Design the inboard carrier of a small tracked flipper that swings about its middle. Datum: the axle's axis, and the shoulder on that axle as z = 0, outward positive.

- A 35 × 47 × 7 ball bearing sits on the axle from z 0 to 7; your part rides on it.
- Two 17 mm end axles stand at x ±146.05, with their inner faces at z 8.5. Each has an M6 thread at x ±149.3.
- A thin guard plate lies inboard, with its outer face at z 0.5. It has a 50 mm hole round the bearing, and 4.5 mm holes: eight on a 110 mm circle, the first at 22.5 degrees, and four at x ±171, y ±17.

A moving chain begins at z 11, and treads pass 77 mm above and below the centre line. An end axle loads the part with up to 290 N across its length; the flipper's torque goes elsewhere. Grit and drips. Eight a year.

Guard and end axles fix the two faces at z 0.5 and 8.5, so this is an 8 mm plate: laser-cut 6061, with the bearing seat bored on the mill afterwards, since a laser edge is no bearing fit. The seat is 6.5 mm deep and leaves a 1.5 mm lip with a 43 mm hole, against which the bearing stops.

The outline is a 360 × 48 bar with a 128 mm disc in its middle, which carries the guard's circle of screws. All twelve guard holes are tapped M4. The end axles are held by countersunk M6 screws, whose heads stay below the guard.

Strength is ample, so I cut two 56 × 20 slots and eight 20 mm holes to save weight. Each leg beside a slot then takes 145 N: 145 × 28 / 261 = 16 MPa, plus 290 × 74 / 2,850 = 8 MPa from bending of the whole bar.

The part in FreeCAD (millimetres):

```python
"""Inner bar. Its z = 0 is the face on the guard, 0.5 outward of the axle's shoulder; AXLE_SHOULDER and INNER_Z are measured from the middle of the robot."""

import math
import FreeCAD as App
import Part
from FreeCAD import Vector

CLEAR = {2: 2.4, 2.5: 2.9, 3: 3.4, 4: 4.5, 5: 5.5, 6: 6.6}  # ISO 273 clearance holes
SUNK_HEAD = 2.24  # ISO 10642: head over thread diameter
BEARINGS = {"6907": (35, 55, 10), "6807": (35, 47, 7), "6903": (17, 30, 7), "6801": (12, 21, 5), "6800": (10, 19, 5)}  # ISO 15
SEAT_FIT = 0.02
LINK = 12.7
FLIPPER_PITCHES = 23
END_X = FLIPPER_PITCHES * LINK / 2  # flipper pivot to each end axle
AXLE_SHOULDER = 180
INNER_Z = 180.5
BAR_T = 8
BAR_H = 48
BAR_SLOT = (90, 20)
INNER_L, INNER_DISC, INNER_BOLTS = 360, 128, 110
MESH_END_SCREWS = [(x, y) for x in (-171, 171) for y in (-17, 17)]
ECCENTRIC = 3.25  # from an end axle's centre to its thread: half a turn about the screw moves the axle 6.5 outward, to tighten its chain
END_SCREW_X = END_X + ECCENTRIC


def polar(r, angle):
    return r * math.cos(math.radians(angle)), r * math.sin(math.radians(angle))


def circle_of(diameter, count=4, start=45):
    return [polar(diameter / 2, start + 360 * k / count) for k in range(count)]


def holes(d, points):
    """Round holes through the bar."""
    return [Part.makeCylinder(d / 2, BAR_T, Vector(x, y, 0)) for x, y in points]


def slot(x, length, width):
    """A slot along x through the bar, length overall."""
    r = width / 2
    a = length / 2 - r
    edges = [
        Part.LineSegment(Vector(x - a, -r, 0), Vector(x + a, -r, 0)).toShape(),
        Part.Arc(Vector(x + a, -r, 0), Vector(x + a + r, 0, 0), Vector(x + a, r, 0)).toShape(),
        Part.LineSegment(Vector(x + a, r, 0), Vector(x - a, r, 0)).toShape(),
        Part.Arc(Vector(x - a, r, 0), Vector(x - a - r, 0, 0), Vector(x - a, -r, 0)).toShape(),
    ]
    return Part.Face(Part.Wire(edges)).extrude(Vector(0, 0, BAR_T))


def countersink(d, points, depth):
    """Countersunk holes with their heads at z = 0."""
    r, head = CLEAR[d] / 2, SUNK_HEAD * d / 2
    sink = Part.makeCone(head, r, head - r)
    shank = Part.makeCylinder(r, depth - (head - r), Vector(0, 0, head - r))
    tool = sink.fuse(shank)
    return [tool.translated(Vector(x, y, 0)) for x, y in points]


MESH_SCREWS = circle_of(INNER_BOLTS, 8, 22.5) + MESH_END_SCREWS
END_SCREWS = [(-END_SCREW_X, 0), (END_SCREW_X, 0)]

_, seat, width = BEARINGS["6807"]
bar = Part.makeBox(INNER_L, BAR_H, BAR_T, Vector(-INNER_L / 2, -BAR_H / 2, 0))
corners = [e for e in bar.Edges if e.BoundBox.ZLength > BAR_T / 2]
bar = bar.makeFillet(4, corners)
bar = bar.fuse(Part.makeCylinder(INNER_DISC / 2, BAR_T)).removeSplitter()

bar = bar.cut(holes(seat - 4, [(0, 0)]) + holes(20, circle_of(80, 8, 0)) + holes(4, MESH_SCREWS))
bar = bar.cut([slot(x, 56, BAR_SLOT[1]) for x in (-100, 100)])
bar = bar.cut(Part.makeCylinder((seat - SEAT_FIT) / 2, AXLE_SHOULDER + width - INNER_Z))
bar = bar.cut(countersink(6, END_SCREWS, BAR_T))

result = bar.removeSplitter()
Part.show(result)
```
